This frame carries a knife switch and its snap mechanism in a steel box. From the axle's axis, x runs to the box's back wall, 78.5 mm away, and z to the line end. The axle has a 12 mm journal at one side and an 8 mm one at the other, with 164 mm between the bearing plates for the blades. A second, separate plate stands 24 mm clear outside the 12 mm journal's. The two share equally 525 N between the axle and a 12 mm spring pivot at x 63.1, z -90.1; 900 N on an 8 mm stop pin at z 22 acts 3 mm beyond the second plate's middle. When the blades snap over, their crank stops against the same pin, close beside the 12 mm journal's plate on the blades' side. An 8 mm pin at 36 mm radius sweeps from -13 to -87 degrees and must pass. Spacer posts take M5 screws at 60, -28 and -2, -57. The moulded switch base screws on at z 0 and -70. A light spring that holds the blades open hooks on at -36.5, -71, beside the 12 mm journal. A duct lock, which holds the unit on its busway at ON, turns on a 5.8 mm pin at 58, 17 in the 8 mm journal's plate. Make 1,000 a year, for indoor use.

Both axle bearings must stay in line across 164 mm, so they belong to one piece: a floor on the back wall with a cheek folded up at each end. The bearings are drilled in a jig after folding, so bend errors do not reach them.

S355 sheet, 2 mm thick, is enough for the steady loads. The stop pin's 900 N acts beyond the other plate, so only 900 x 3 / 26 = 104 N of it reaches this one, 7 MPa on 8 x 2 mm; the spring pivot's 263 N on 12 x 2 is 11.

The blades' crank, though, strikes the stop pin right beside this cheek, which takes that whole blow. The pin's seat yields at about 355 x 8 x 2 = 5,680 N. The blow has not been worked out, so the seat stays open until a sample switch has run its endurance test and the pin still sits tight.

The mechanism's cheek has 12.2 mm holes for axle and spring pivot, a 7.95 mm reamed press seat for the stop pin and 5.5 mm holes for the posts. The sweeping pin gets a curved slot 10 mm wide, 1 mm clear each side. A small lug with a 3 mm eye anchors a light spring.

The other cheek has the 8.2 mm bearing and a 6 mm hole for the duct lock's pin. The floor has holes for its own screws and 3.8 mm pilots for the base's. Zinc plating finishes it.

CAD program (build123d, mm):

```python
"""Chassis."""

from math import cos, radians, sin
from build123d import *

def polar(r, angle):
    return r * cos(radians(angle)), r * sin(radians(angle))


SHEET = 1.5
PLATE = 2
THICK = 6
PLAY = 0.3
RUN = 0.2
M5_HOLE = 5.5
PILOT = 3.8
DEPTH = 160
HALF = 114
BACK_IN = DEPTH - SHEET
NEAR_IN = SHEET - HALF
SPRING_EYE = 3
AXLE_X = 80
AXLE_Z = 177.5
HUB_L = 8
HUB_GAP = 0.5
AXLE_D = 12
AXLE_END = 8
DOWEL = 8
FRAME_GAP = 24
DOWEL_SEAT = DOWEL - 0.05  # press fit
CAM_OFF = -13
DEAD_CENTRE = -55
CAM_SWING = 74
SLOT_ROOM = 2
CAM_R = 36
STOP_R = 22
TRUNNION = polar(110, DEAD_CENTRE)
CHEEK_ROOT = BACK_IN - 2 * PLATE - AXLE_X
CHEEK = [(CHEEK_ROOT, -104), (CHEEK_ROOT, 0), (64, 0), (16, 32), (-14, 32), (-14, -63), (45, -104)]
FAR_CHEEK = [(CHEEK_ROOT, -104), (CHEEK_ROOT, 0), (67, 0), (67, 28), (50, 28), (-10, 9), (-10, -9), (64, -104)]
POSTS = [(60, -28), (-2, -57)]
HUB_Y = NEAR_IN + HUB_GAP + HUB_L  # each plate on the axle is placed by its far face
DRIVER_Y = HUB_Y + THICK
SIDE_Y = DRIVER_Y + PLAY + PLATE
CHEEK_Y = SIDE_Y + FRAME_GAP + PLATE
CHASSIS_Z, CHASSIS_SCREWS = (51, 198), [(-30, 57), (82, 57), (82, 150), (-81, 190)]
CHASSIS_EYE = (-36.5, -71)
EYE_LUG = 8
POLE_PITCH = 35
BLADE_T = 3
POLES = [-46 + k * POLE_PITCH for k in range(4)]  # the fourth is the solid neutral
FAR_SPACER = 56
AXLE_SLEEVE = (14, 8.4, 6)
ARM_Y = POLES[2] + BLADE_T / 2 + FAR_SPACER + 2 * PLAY + THICK
FAR_Y = ARM_Y + AXLE_SLEEVE[2] + 2 * PLAY + PLATE
CLIPS = (-55, -85.5)
FUSE_AT = sum(CLIPS) / 2
WELLS = [(x, y) for x in (0, FUSE_AT) for y in POLES[:3:2]]
DUCT_PIVOT = (58, 17)


def bent(plane, path, t, width, radii=None):
    """A strip along its middle line, centred on the plane. The inside radius is one thickness unless given."""
    with BuildPart() as strip:
        with BuildSketch(plane):
            with BuildLine():
                FilletPolyline(path, radius=[r + t / 2 for r in radii or [t] * (len(path) - 2)])
            trace(line_width=t)
        extrude(amount=width / 2, both=True)
    return strip.part


def holes(plane, d, points, reach=4):
    """Pierces the piece being built, within reach of the plane."""
    with Locations(plane), Locations(*points):
        Cylinder(d / 2, 2 * reach, mode=Mode.SUBTRACT)


def arc_slot(r, start, sweep, play=RUN):
    """Cuts a slot for a dowel in the sketch being built."""
    SlotArc(Edge.make_circle(r, start_angle=start, end_angle=start + sweep), DOWEL + play, mode=Mode.SUBTRACT)


def make_side_plate():
    with BuildPart() as part:
        with BuildSketch() as outline:
            Polygon(*CHEEK, align=None)
            fillet(outline.vertices().sort_by(Axis.X)[:-2], 6)
            arc_slot(CAM_R, CAM_OFF - CAM_SWING, CAM_SWING, SLOT_ROOM)
        extrude(amount=PLATE)
        holes(Plane.XY, AXLE_D + RUN, [(0, 0), TRUNNION])
        holes(Plane.XY, M5_HOLE, POSTS)
        holes(Plane.XY, DOWEL_SEAT, [(0, STOP_R)])
    return part.part


def spring_lug(root, eye):
    with BuildSketch() as sketch:
        SlotCenterPoint((Vector(root) + eye) / 2, eye, EYE_LUG)
        with Locations(eye):
            Circle(SPRING_EYE / 2, mode=Mode.SUBTRACT)
    return sketch.sketch


x, near, far = CHEEK_ROOT + 1.5 * PLATE, CHEEK_Y - PLATE / 2, FAR_Y - PLATE / 2
(low, high), ear = [z - AXLE_Z for z in CHASSIS_Z], CHASSIS_SCREWS[3][0] - 8
with BuildPart() as part:
    add(bent(Plane.XY.offset(CHEEK[0][1] / 2), [(CHEEK_ROOT - 1, near), (x, near), (x, far), (CHEEK_ROOT - 1, far)], PLATE, -CHEEK[0][1]))
    add(Plane.XZ.offset(-CHEEK_Y) * make_side_plate())
    with BuildSketch(Plane.XZ.offset(-CHEEK_Y)):
        add(spring_lug(Vector(POSTS[1]) - (EYE_LUG, 0), CHASSIS_EYE))
    with BuildSketch(Plane.XZ.offset(-FAR_Y)) as cheek:
        Polygon(*FAR_CHEEK, align=None)
        fillet(cheek.vertices().sort_by(Axis.X)[:-2], 5)
        Circle((AXLE_END + RUN) / 2, mode=Mode.SUBTRACT)
    with BuildSketch(Plane.YZ.offset(x - PLATE / 2)) as floor:
        Polygon((near + 4, low), (far - 4, low), (far - 4, high), (ear, high), (ear, high - 16), (near + 4, high - 16), align=None)
        fillet(floor.vertices(), 2)
    extrude(amount=PLATE)
    holes(Plane.YZ.offset(x), M5_HOLE, [(y, z - AXLE_Z) for y, z in CHASSIS_SCREWS])
    holes(Plane.YZ.offset(x), PILOT, [(y, z) for z, y in WELLS])
    holes(Plane.XZ.offset(-far), 6, [DUCT_PIVOT])

result = part.part
```
